An outdoor electrical case has two front covers that meet at a horizontal seam, and this part gives both a flat sealing land across the open front, 20 mm above and below the seam. Taking the seam's middle as datum, the case's side flanges, 2 mm 5052 aluminium, end at x = ±179 mm and have notches 6.3 mm high reaching to ±182 mm; four closed cover nuts with 6 mm knurled shanks sit at x = ±60, 10 mm above and below the seam. Foam 5 mm thick presses on the land and must stay between 3.0 and 3.75 mm thick, in rain and at -40 to 60 °C, on 50,000 cases a year.

The land has to stay flat across a 358 mm opening, with screws only at the flanges and at ±60 mm. I make it from 3 mm sheet: against the flanges' 2 mm, bending stiffness rises by (3/2)³ = 3.4. It is 5052 aluminium like the flanges, so the ends can be welded to them and coated with the case.

The bar is 40 mm high and 357.7 mm long, which leaves 0.15 mm at each end for the weld. A tongue 3 mm long and 6 mm high at each end drops into the flange's notch and sets the height before welding. The four 6 mm holes take the nuts' knurls, with 7 mm of metal left to the long edges. Outline and holes are all flat work, so one press stroke pierces and blanks it.

CAD program (OpenSCAD, mm):

```openscad
// Cross bar. The sealing land under the covers' seam. Its tongues find their place in the flanges' notches.

$fn = 96;

SCREW_X = 189;
SEAM_TO_SCREW = 10;
FLANGE_LAND = 10;
WELD_GAP = 0.3;
CROSS_BAR_T = 3;
CROSS_BAR_TONGUE = [3, 6];  // reach, width
OPENING_X = SCREW_X - FLANGE_LAND;
CROSS_BAR_SCREWS = [for (z = [-SEAM_TO_SCREW, SEAM_TO_SCREW], x = [-60, 60]) [x, z]];
NUT_SHANK = 6;
eps = 0.01;

module rounded_rectangle(size, r) {
    offset(r = r)
        square([size[0] - 2 * r, size[1] - 2 * r], center = true);
}

module cross_bar_outline() {
    reach = CROSS_BAR_TONGUE[0];
    wide = CROSS_BAR_TONGUE[1];
    length = 2 * OPENING_X - WELD_GAP;

    square([length, 2 * (SEAM_TO_SCREW + FLANGE_LAND)], center = true);
    rounded_rectangle([length + 2 * reach, wide], CROSS_BAR_T / 2);
}

difference() {
    linear_extrude(height = CROSS_BAR_T)
        cross_bar_outline();

    for (p = CROSS_BAR_SCREWS)
        translate([p[0], p[1], -eps])
            cylinder(h = CROSS_BAR_T + 2 * eps, d = NUT_SHANK);
}
```
